This piece links a cable puller's frame to its anchor hook and lets the hook turn right round. It carries the whole 19.6 kN, and must hold 1.5 times that without letting go.

At the frame it swings on a sleeve, 12 mm outside, between two straps 13 mm apart. The straps reach 16 mm past the sleeve's centre. At the other end it carries a clevis, whose 3 mm base has an 11.5 mm hole. Inside the clevis lies a thick washer, 8 mm, also with an 11.5 mm hole, 0.4 mm off the base; the pull arrives through this washer. Under load the hook's eye comes within 19 mm of the outer face of the clevis's base, and nothing may touch it.

Clevis and washer go on from the end and must never come off. Used outdoors with grease; we need 50,000 a year.

The washer needs a shoulder to pull on that can only be made after assembly, so the stem is forged with a plain shank and its end is riveted over once clevis and washer are on. That calls for a steel that heads cold: S355, zinc plated.

The shank is 11 mm. It sees 19.6 kN/95 mm² = 206 MPa, and 309 MPa at 1.5 times the pull, below the yield of 355. The head is 16 mm across and 4.5 mm high. It ends about 16 mm from the clevis's outer face, clear of the hook's eye.

From shoulder to head there is 12 mm for an 11.4 mm stack, so the clevis turns freely. The shoulder stands 26 mm from the eye's centre, 10 mm beyond the frame's tips.

The eye is flat, 28 mm across and 10 mm thick between the straps, with 7 degrees of forging draft. Its 13 mm hole is drilled, and lets it swing on the sleeve.

The part in FreeCAD (millimetres):

```python
"""Swivel stem."""

import FreeCAD as App
import Part
from FreeCAD import Vector
from math import cos, radians, sin, tan

PLAY = 0.3
STEM_EYE, STEM_HOLE, STEM_T, STEM_D, STEM_NECK, STEM_SHOULDER, FORGE_DRAFT = 28, 13, 10, 11, 26, 16, 7
STEM_HEAD, STEM_HEAD_H = 16, 4.5
CLEVIS_T = 3
SADDLE_T = 8
SADDLE_LIFT = 0.4


def polar(r, angle, at=(0, 0)):
    return at[0] + r * cos(radians(angle)), at[1] + r * sin(radians(angle))


def outline(corners, z=0):
    """The wire through corners (x, y, radius) at height z."""
    points = [Vector(x, y, z) for x, y, radius in corners]
    arcs = []
    for i, p in enumerate(points):
        radius = corners[i][2]
        if not radius:
            arcs.append((p, p, p))
            continue
        u = (points[i - 1] - p).normalize()
        v = (points[(i + 1) % len(points)] - p).normalize()
        half_angle = u.getAngle(v) / 2
        length = radius / tan(half_angle)
        middle = (u + v).normalize() * (radius / sin(half_angle) - radius)
        arcs.append((p + u * length, p + middle, p + v * length))
    edges = []
    for i, (start, middle, end) in enumerate(arcs):
        if corners[i][2]:
            edges.append(Part.Arc(start, middle, end).toShape())
        edges.append(Part.LineSegment(end, arcs[(i + 1) % len(arcs)][0]).toShape())
    return Part.Wire(edges)


def inset(corners, distance):
    """Counterclockwise corners (x, y, radius) with every side moved inwards."""
    moved = []
    for i, (x, y, radius) in enumerate(corners):
        before, after = corners[i - 1], corners[(i + 1) % len(corners)]
        u = Vector(x - before[0], y - before[1], 0).normalize()
        v = Vector(after[0] - x, after[1] - y, 0).normalize()
        shift = distance / (1 + u.dot(v))
        if radius:
            # outer corners tighten, inner ones open up
            radius += -distance if u.cross(v).z > 0 else distance
        moved.append((x - (u.y + v.y) * shift, y + (u.x + v.x) * shift, radius))
    return moved


def eye_slab(neck, thickness, taper, edge):
    """A slab with draft from its middle plane and rounded edges."""
    r, h = STEM_EYE / 2, thickness / 2
    draft = h * tan(radians(taper))
    eye = Part.makeCone(r, r - draft, h)
    flanks = Part.makeLoft([outline(neck), outline(inset(neck, draft), h)], True, True)
    half = eye.fuse(flanks).removeSplitter()
    top = max(half.Faces, key=lambda face: face.CenterOfMass.z)
    half = half.makeFillet(edge, top.Edges)
    return half.fuse(half.mirror(Vector(0, 0, 0), Vector(0, 0, 1))).removeSplitter()


def stem_forging(headed):
    """Flat eye and round shank; the head is orbit-riveted to a stop once clevis and saddle are on, too lightly to swell the shank."""
    seat, r = STEM_NECK + CLEVIS_T + SADDLE_LIFT + SADDLE_T + 2 * PLAY, STEM_D / 2
    end = seat + STEM_HEAD_H * (STEM_HEAD / STEM_D) ** 2
    tip = [(seat + STEM_HEAD_H, 0, 0), (seat + STEM_HEAD_H, STEM_HEAD / 2, 1.5), (seat, STEM_HEAD / 2, 0.5), (seat, r, 0)]
    if not headed:
        tip = [(end + 0.5, 0, 0), (end - 0.5, r, 2)]
    touch = polar(STEM_EYE / 2, 60)
    # the neck's flanks run on 3 mm past the rim, into the eye
    slope = (STEM_SHOULDER / 2 - touch[1]) / (STEM_NECK - 6 - touch[0])
    root = (touch[0] - 3, touch[1] - 3 * slope)
    half = [(*root, 0), (STEM_NECK - 6, STEM_SHOULDER / 2, 4), (STEM_NECK, STEM_SHOULDER / 2, 2.5)]
    neck = [(x, -y, corner) for x, y, corner in half] + half[::-1]
    shank = outline([(STEM_EYE / 2, 0, 0), *tip, (STEM_NECK - 6, r, 4), (STEM_EYE / 2, r - 2, 0)])
    return eye_slab(neck, STEM_T, FORGE_DRAFT, 1.5).fuse(
        Part.Face(shank).revolve(Vector(0, 0, 0), Vector(1, 0, 0), 360)
    ).removeSplitter()


headed = True

result = stem_forging(headed).cut(
    Part.makeCylinder(STEM_HOLE / 2, 2 * STEM_T, Vector(0, 0, -STEM_T))
).removeSplitter()
Part.show(result)
```
